Background: a robot's head turns on a bare metal post that rises through a hole in its chest. The post and the hole must be hidden.
- Post: 40 mm diameter, ending 21 mm above the chest's flat top, where a bracket sits on it.
- Hole in the chest: 48 mm.
- The post turns 49 degrees each way; the chest stands still, and nothing may rub.
- The head has an opening 80 mm wide and 100 mm deep round the post, 16 mm above the chest. When the head nods, the edge dips to 4.5 mm above the chest, 40 mm from the post's axis.
- Seen close up by visitors; the colour matches the chest.
- Ten a year.

The simplest way to avoid rubbing is to let the cover turn with the post and float over the chest. It is a ring with a 40.2 mm bore, glued to the post over 11 mm of height, with its foot 1 mm above the chest.

The foot is 80 mm across, so it overlaps the 48 mm hole by 16 mm all round. Its rim is only 1 mm high, which puts its top 2 mm above the chest, below the nodding head's edge. From there a hollow curve of 14 mm radius rises to a 60 mm neck, which stands free in the head's opening. The top stops 1 mm short of the post's end, so the bracket seats on metal.

The underside is coned out to save resin. Printing suits ten a year, and the surface is painted with the chest shells.

The part in CadQuery (millimetres):

```python
"""Neck cover. The post's axis is z, upward from the robot's mounting face; the chest's flat top lies at z = 377."""

import cadquery as cq

CHEST = [(183, 138, -101, 93), (215, 141, -105, 96), (260, 142, -106, 98), (305, 142, -105, 97), (335, 140, -100, 94),
         (355, 134, -89, 86), (368, 124, -73, 74), (377, 106, -50, 55)]
NECK_D, NECK_FOOT_D = 60, 80

NECK_TOP = 398
POST_D = 40

z = CHEST[-1][0] + 1

result = (
    cq.Workplane("XZ")
    .moveTo(POST_D / 2 + 0.1, z + 8)
    .lineTo(POST_D / 2 + 2, z + 8)
    .lineTo(NECK_FOOT_D / 2 - 4, z)
    .lineTo(NECK_FOOT_D / 2, z)
    .lineTo(NECK_FOOT_D / 2, z + 1)
    .radiusArc((NECK_D / 2, z + 14), 14)
    .lineTo(NECK_D / 2, NECK_TOP - 2)
    .lineTo(NECK_D / 2 - 1, NECK_TOP - 1)
    .lineTo(POST_D / 2 + 0.1, NECK_TOP - 1)
    .close()
    .revolve(360, (0, 0), (0, 1))
)
```
